- Closes the top of a hospital robot's body, round the turning spindle that carries its head.
- Datum: the spindle's axis; y runs backward, heights from the floor.
- Spindle: 44 diameter, turns ±170°. The neck's foot sweeps round at 1,215.
- The body cover below ends at 1,163.7. Its outline passes (0, -80), (±182, -24), (±204, 50), with a flat back at y = 115. A sealing tape inside it rises to 1,172.
- Four posts of 10 diameter, tapped M4, end at 1,205.3: at (±108, -35) and (±62, 95).
- Parts inside reach 1,170.
- A separate 3 mm floor, glued inside the rim from 1,164.6 to 1,167.6, closes the cap from below where it overhangs the flat back.
- Drinks get spilled on it, and it is wiped daily with disinfectant.
- Quantity: 100 a year.

Spilled liquid must not find the spindle's hole. I crown the top to a 1,500 mm radius with its highest point, 1,213, on the spindle's axis, so most liquid runs outward from the hole. That leaves 2 mm under the neck. The hole is 48 mm, 2 mm clear all round.

The crown alone doesn't keep the hole dry. At the hole's edge it slopes only 0.9°, and a puddle stands 2 to 3 mm deep, so a drink that runs down the neck can creep in under its foot and down the spindle. A wiper stops it there: a separate washer of 1.5 mm EPDM rubber, 70 mm outside and 42 mm inside, glued under the hole. Its bore is 2 mm smaller than the spindle, so its lip turns up and grips as the cap comes down from above. It is fitted with silicone grease, which lets the spindle turn in it and helps to keep the steel from rusting. The groove above the wiper holds less than 1 ml, which a cloth can't reach and which stays until it dries.

A shallow shell of this size suits vacuum-formed 3 mm ABS, routed and painted; the tool is cheap enough for 100 a year. Forming asks for 3° of draft on the sides and gets a 21 mm radius at the top edge.

The crown falls by the same 4.3 mm at all four posts, so they can share one length. Each screw sits in a flat 9 mm seat, 0.8 mm deep. The rim starts 0.9 mm above the body cover and stands about 1 mm outside it at the front. At the rear the cap overhangs the flat back by 57 mm.

CAD program (CadQuery, mm):

```python
"""Cap. The spindle's axis stands at x = 0, y = -90; z is the height from the floor."""

import math
import cadquery as cq

WALL = 3  # thermoformed ABS
SEAM = 0.6  # height of the rim above CHEST_Z
CHEST_Z = 1164
CAP_Z = 1213
CAP_FRONT_Y, CAP_CROWN_R, CAP_EDGE_R, CAP_DRAFT = -171, 1500, 21, 3
CAP_PLAN = [(901, 7), (96, 62), (193, 86), (1200, 89), (55, 180)]  # for each arc: radius, heading at its end
CAP_SEAT = 0.8
CAP_SCREWS = [(108, -125), (-108, -125), (62, 5), (-62, 5)]
PAN_Y = -90
SPINDLE_D = 44


def sin(degrees):
    return math.sin(math.radians(degrees))


def cos(degrees):
    return math.cos(math.radians(degrees))


def tan(degrees):
    return math.tan(math.radians(degrees))


def plan(inset, z):
    """A symmetric outline of tangent arcs, drawn in by inset."""
    arcs = []  # the middle and the end of each arc on the right
    x, y, heading = 0, CAP_FRONT_Y + inset, 0
    for radius, to in CAP_PLAN:
        r = radius - inset
        cx, cy = x - r * sin(heading), y + r * cos(heading)
        middle, end = [(cx + r * sin(a), cy - r * cos(a)) for a in ((heading + to) / 2, to)]
        arcs.append((middle, end))
        (x, y), heading = end, to

    first = arcs[0][1]
    outline = (
        cq.Workplane("XY", origin=(0, 0, z))
        .moveTo(-first[0], first[1])
        .threePointArc((0, CAP_FRONT_Y + inset), first)
    )
    for middle, end in arcs[1:]:
        outline = outline.threePointArc(middle, end)
    outline = outline.lineTo(-x, y)
    for (middle, _), (_, end) in zip(arcs[:0:-1], arcs[-2::-1]):
        outline = outline.threePointArc((-middle[0], middle[1]), (-end[0], end[1]))
    return outline.close().val()


def cap_body(wall=0.0, past=0.0):
    sections = [plan(wall + h * tan(CAP_DRAFT), CHEST_Z + h) for h in (SEAM - past, 60)]
    crown = (
        cq.Workplane("XY")
        .sphere(CAP_CROWN_R - wall)
        .rotate((0, 0, 0), (0, 1, 0), 90)
        .translate((0, PAN_Y, CAP_Z - CAP_CROWN_R))
    )
    return (
        cq.Workplane(obj=cq.Solid.makeLoft(sections, True))
        .intersect(crown)
        .faces(">Z")
        .edges()
        .fillet(CAP_EDGE_R - wall)
    )


def cap_height(x, y):
    return CAP_Z - CAP_CROWN_R + math.sqrt(CAP_CROWN_R**2 - x**2 - (y - PAN_Y) ** 2)


cap = cap_body().cut(cap_body(WALL, 2))

# a rubber wiper, glued on underneath, closes the gap to the spindle
cap = cap.cut(cq.Workplane("XY", origin=(0, PAN_Y, CAP_Z - 8)).circle((SPINDLE_D + 4) / 2).extrude(10))

for x, y in CAP_SCREWS:
    seat = (x, y, cap_height(x, y) - CAP_SEAT)
    cap = cap.cut(cq.Workplane("XY", origin=seat).circle(5 / 2).extrude(-8))
    cap = cap.cut(cq.Workplane("XY", origin=seat).circle(9 / 2).extrude(4))

result = cap
```
